Design the body of a flat robot joint; 1,500 a year. Depths run rearward from its mounting face, which takes six M4 screws on Ø86 from 0°.

- On the axis: clamping ring Ø52 to depth 3.5; output bearing Ø41, 2.8–7.8; gear ring Ø49.8, 7.8–16.6, to be centred; bonded bearing Ø50, 17–23.
- Six M3 screws on Ø44.5, from 30°, pull clamping ring and gear ring together. A 3 mm dowel at radius 23, 0°, clocks the gear.
- Stator: bore Ø60, 11.6–20, a 4 mm round key at radius 30.5, 0°. Windings reach forward to 6.5.
- Magnet rotor: Ø87.5, 11.3–25.7, air gap 0.4, lowered in from behind.
- Rear plate: at 27.5, eight M2 on Ø92 from 4.5°.
- Lead clamp: at 207°, depth 6.5, two M2.5 at radius 43.2, 17° either side; leads run back inside Ø93.

Loads: 20 N·m about the axis, 20 N·m tilt, 100 N pull. The stator's 32 W leave through the mounting face.

Heat and bearing alignment decide this piece. I turn it from 6061-T6, which conducts well, and bore the bearing and gear seats in one chucking so that they share an axis. The trough for the motor is milled.

A tube in the middle carries the stator outside and the gears inside. Its wall is 5 mm under the stator and 2 mm behind it. The gear ring is pressed only over its first 3 mm, which centres it; behind that the bore is open to Ø50.02.

The front wall is 1.6 mm in its pockets and 1.4 mm ahead of the two M2.5 holes, with six ribs 7 mm wide that lead the load to the M4 threads. There the metal is 9 mm deep, for 7 mm of thread; the holes are drilled to 8.2 mm, which leaves 0.8 mm behind them, the thinnest spot. The M3 holes would leave 0.05 mm of wall to the bearing seat, so they are slots that open into it.

The rotor runs in a Ø88.1 bore. Its 0.3 mm of room is less than the air gap, so the wall stops the rotor before the magnets touch the stator. Between the rear screws the wall is scalloped to Ø93, which saves mass and gives the leads their way.

The model, in CadQuery:

```python
"""Housing."""

import math
import cadquery as cq

BODY_D = 96
EDGE = 0.3  # broken edges and lead-ins
SLIP = 0.08  # a pilot is this much under its bore
PRESS = 0.02  # a pressed shaft is this much over its bore
PUSH = 0.01  # the play of a bearing ring that is pushed in by hand and clamped from the side; it grows when warm, as the aluminium seat expands more than the steel ring
BOND = 0.02  # the play of a seat that is filled with retaining compound
PITCH = {2: 0.4, 2.5: 0.45, 3: 0.5, 4: 0.7}
CLEAR = {2: 2.4, 2.5: 2.9, 3: 3.4}
DRILL_POINT = 0.3  # height of a 118 degree point, in diameters
OUTPUT_BEARING = (30, 41, 5)  # slim crossed roller bearing CRBT305A: 1.97 kN static, so 34 N m of tilt by itself
CARRIER_BEARING = (40, 50, 6)  # 6708: shares the tilt and takes no thrust
OUTPUT_SEAT_D = OUTPUT_BEARING[1] + PUSH
CARRIER_SEAT_D = CARRIER_BEARING[1] + BOND
RETAINER_D = 52
RETAINER_PCD, RETAINER_SCREWS, RETAINER_ANGLE = 44.5, 6, 30
WEB_Z = 3.5  # the retainer seats on the housing here
OUTPUT_BEARING_Z = 2.8
RING_Z = OUTPUT_BEARING_Z + OUTPUT_BEARING[2]
RING_D = 49.8
RING_SEAT_D, RING_SEAT_Z = RING_D - PRESS, RING_Z + 3  # a short seat centres it; the dowel has entered before the seat grips
RING_DOWEL_D = 3
RING_DOWEL_R = 23
CARRIER_BEARING_Z = 17
TUBE_Z = CARRIER_BEARING_Z + CARRIER_BEARING[2]
LAMINATIONS = 24
LAMINATION_T = 0.35
STATOR_BORE = 60
STATOR_Z = 11.6
STACK = LAMINATIONS * LAMINATION_T
KEY_D, KEY_R = 4, 30.5  # a round tab in the bore, in a groove of the tube
ROTOR_D = 87.5
MOUNT_PCD, MOUNT_THREADS = 86, 6
FACE_THREAD, FACE_DRILLED = 7, 8.2
SEAM_Z = 27.5
CAVITY_D = ROTOR_D + 0.6  # closer than the air gap: the wall guides the yoke in and keeps the magnets off the stator
SCALLOP_D = 93  # the wall is thinned between the rear screws
TUBE_D, SHOULDER_D = 54, 62
FLOOR_Z, RIB_Z, BOSS_Z, RIB_W, BOSS_IN_D = 1.6, 5, 9, 7, 78
POCKET_W, LOBE_ANGLE = 10, 7.5
NOTCHES = 8
NOTCH_ANGLE = 4.5
NOTCH_STEP = 360 / NOTCHES
REAR_ANGLE = NOTCH_ANGLE + 4.5 * NOTCH_STEP
REAR_PCD, REAR_THREAD, REAR_DRILLED = 92, 5.4, 6.2
LAND_Z = 6.5
FOOT_SCREW_R, FOOT_SCREW_ANGLES, LAND_THREAD, LAND_DRILLED = 43.2, (-17, 17), 4.4, 5.1


def polar(r, angle, z=0):
    """The point at radius r and an angle in degrees."""
    return cq.Vector(r * math.cos(math.radians(angle)), r * math.sin(math.radians(angle)), z)


def arc(center, r, start, end):
    """A level arc, counterclockwise between two angles."""
    return cq.Edge.makeCircle(r, center, cq.Vector(0, 0, 1), start, end)


def prism(edges, height):
    """The closed outline of some level edges, extruded upward."""
    return cq.Workplane(obj=cq.Solid.extrudeLinear(cq.Wire.assembleEdges(edges), [], cq.Vector(0, 0, height)))


def chamfered(outline):
    """The (radius, depth) corners of a turned outline, with its chamfers cut."""
    corners = [cq.Vector(p[0] / 2, p[1]) for p in outline]
    points = []
    for k, (p, corner) in enumerate(zip(outline, corners)):
        if len(p) == 2:
            points.append(corner)
        else:
            points += [corner + (corners[n % len(corners)] - corner).normalized() * p[2] for n in (k - 1, k + 1)]
    return [(p.x, p.y) for p in points]


def turned(outline):
    return cq.Workplane("XZ").polyline(chamfered(outline)).close().revolve(360, (0, 0, 0), (0, 1, 0))


def blind_hole(d, depth, drill, drilled, point=DRILL_POINT, sink=0.2):
    """A tapped or reamed hole from z = 0 upward: countersink, full size to depth, and the drill's end."""
    return turned([(0, 0), (d + 2 * sink, 0), (d, sink), (d, depth), (drill, depth), (drill, drilled), (0, drilled + point * drill)])


def through_hole(d, length, sink=0.2):
    """A hole from z = 0 upward, countersunk where it starts."""
    return turned([(0, 0), (d + 2 * sink, 0), (d, sink), (d, length), (0, length)])


def from_behind(hole, z):
    return hole.rotate((0, 0, 0), (1, 0, 0), 180).translate((0, 0, z))


def at_each(places, hole):
    """Copies of a hole at the points of a workplane."""
    return places.eachpoint(lambda place: hole.val().moved(place), True)


def arc_slot(z, height, r, start, end, width=POCKET_W):
    axis = cq.Vector(0, 0, z)
    return prism(
        [
            arc(axis, r + width / 2, start, end),
            arc(polar(r, end, z), width / 2, end, end + 180),
            arc(axis, r - width / 2, start, end),
            arc(polar(r, start, z), width / 2, start + 180, start + 360),
        ],
        height,
    )


HOUSING_OUTSIDE = [(BODY_D, 0, EDGE), (BODY_D, SEAM_Z, 0.1)]
HOUSING_BORES = [(CAVITY_D, SEAM_Z, 0.5), (CAVITY_D, TUBE_Z), (CARRIER_SEAT_D, TUBE_Z, 0.5), (CARRIER_SEAT_D, RING_SEAT_Z + 0.4), (RING_SEAT_D, RING_SEAT_Z), (RING_SEAT_D, RING_Z),
                 (OUTPUT_SEAT_D, RING_Z, 0.2)]
HOUSING_RECESS = [(OUTPUT_SEAT_D, WEB_Z, EDGE), (RETAINER_D, WEB_Z), (RETAINER_D, 0, 0.2)]
SCALLOP_R = (SCALLOP_D - POCKET_W) / 2
SCALLOPS = [(NOTCH_ANGLE + k * NOTCH_STEP + LOBE_ANGLE, NOTCH_ANGLE + (k + 1) * NOTCH_STEP - LOBE_ANGLE) for k in range(NOTCHES)]


def between_ribs(r):
    """The angles between which a pocket's middle line runs at radius r, for each bay of the front wall."""
    step, clear = 360 / MOUNT_THREADS, math.degrees(math.asin((RIB_W + POCKET_W) / 2 / r))
    return [(k * step + clear, (k + 1) * step - clear) for k in range(MOUNT_THREADS)]


LEAD_BAY = int(REAR_ANGLE * MOUNT_THREADS // 360)
BAY_FLOORS = [LAND_Z if k == LEAD_BAY else FLOOR_Z for k in range(MOUNT_THREADS)]
DEEP_SCALLOPS = [(max(a, c), min(b, d), floor) for a, b in SCALLOPS for (c, d), floor in zip(between_ribs(SCALLOP_R), BAY_FLOORS) if min(b, d) - max(a, c) > 4]
GROOVE_R, GROOVE_W = (SHOULDER_D + BOSS_IN_D) / 4, 7  # lightens the leads' bay inside its land


def bay_pocket(k, floor):
    """A pocket in the front wall, between two ribs, with round corners."""
    first, last = k * 360 / MOUNT_THREADS, (k + 1) * 360 / MOUNT_THREADS
    corner = POCKET_W / 2 + 0.5
    r_in, r_out = SHOULDER_D / 2 + corner, CAVITY_D / 2 - corner  # the middles of the corners
    a_in, a_out = [math.degrees(math.asin((RIB_W / 2 + corner) / r)) for r in (r_in, r_out)]
    axis = cq.Vector(0, 0, floor)
    last_out = arc(polar(r_out, last - a_out, floor), corner, last - a_out, last + 90)
    last_in = arc(polar(r_in, last - a_in, floor), corner, last + 90, last - a_in + 180)
    first_in = arc(polar(r_in, first + a_in, floor), corner, first + a_in + 180, first + 270)
    first_out = arc(polar(r_out, first + a_out, floor), corner, first + 270, first + a_out + 360)
    return prism(
        [
            arc(axis, CAVITY_D / 2, first + a_out, last - a_out),
            last_out,
            cq.Edge.makeLine(last_out.endPoint(), last_in.startPoint()),
            last_in,
            arc(axis, SHOULDER_D / 2, first + a_in, last - a_in),
            first_in,
            cq.Edge.makeLine(first_in.endPoint(), first_out.startPoint()),
            first_out,
        ],
        BOSS_Z - floor,
    )


housing = turned(HOUSING_OUTSIDE + HOUSING_BORES + HOUSING_RECESS)

# the motor's trough round the tube, with the stator's seat and shoulder
seat, seat_end = STATOR_BORE - SLIP, STATOR_Z + STACK
housing = housing.cut(turned([(TUBE_D, TUBE_Z), (TUBE_D, seat_end), (seat, seat_end, 0.4), (seat, STATOR_Z), (SHOULDER_D, STATOR_Z), (SHOULDER_D, RIB_Z),
                              (BOSS_IN_D, RIB_Z), (BOSS_IN_D, BOSS_Z), (CAVITY_D, BOSS_Z), (CAVITY_D, TUBE_Z)]))
for k, floor in enumerate(BAY_FLOORS):
    housing = housing.cut(bay_pocket(k, floor))
for start, end, floor in [(*span, BOSS_Z) for span in SCALLOPS] + DEEP_SCALLOPS:
    housing = housing.cut(arc_slot(floor, SEAM_Z, SCALLOP_R, start, end))
housing = housing.cut(arc_slot(FLOOR_Z, RIB_Z - FLOOR_Z, GROOVE_R, *between_ribs(GROOVE_R)[LEAD_BAY], GROOVE_W))

foot_screws = cq.Workplane("XY").pushPoints([polar(FOOT_SCREW_R, REAR_ANGLE + angle) for angle in FOOT_SCREW_ANGLES])
foot_hole = blind_hole(2.5, LAND_THREAD, 2.5 - PITCH[2.5], LAND_DRILLED, point=0, sink=0.1)
housing = housing.cut(at_each(foot_screws, from_behind(foot_hole, LAND_Z)))

housing = housing.cut(cq.Workplane("XY", origin=(KEY_R, 0, STATOR_Z)).circle(KEY_D / 2).extrude(STACK))

mount_screws = cq.Workplane("XY").polarArray(MOUNT_PCD / 2, 0, 360, MOUNT_THREADS)
housing = housing.cut(at_each(mount_screws, blind_hole(4, FACE_THREAD, 4 - PITCH[4], FACE_DRILLED, point=0, sink=0.1)))

# the retainer's screws pass close by the bearing, in slots that open into its seat
housing = housing.cut(
    cq.Workplane("XY", origin=(0, 0, WEB_Z))
    .polarArray(RETAINER_PCD / 2 - CLEAR[3], RETAINER_ANGLE, 360, RETAINER_SCREWS)
    .slot2D(3 * CLEAR[3], CLEAR[3])
    .extrude(RING_Z - WEB_Z)
)
housing = housing.cut(through_hole(RING_DOWEL_D, RING_Z - WEB_Z).translate((RING_DOWEL_R, 0, WEB_Z)))

rear_screws = cq.Workplane("XY").polarArray(REAR_PCD / 2, NOTCH_ANGLE, 360, NOTCHES)
rear_hole = blind_hole(2, REAR_THREAD, 2 - PITCH[2], REAR_DRILLED, sink=0.1)
housing = housing.cut(at_each(rear_screws, from_behind(rear_hole, SEAM_Z)))

result = housing
```
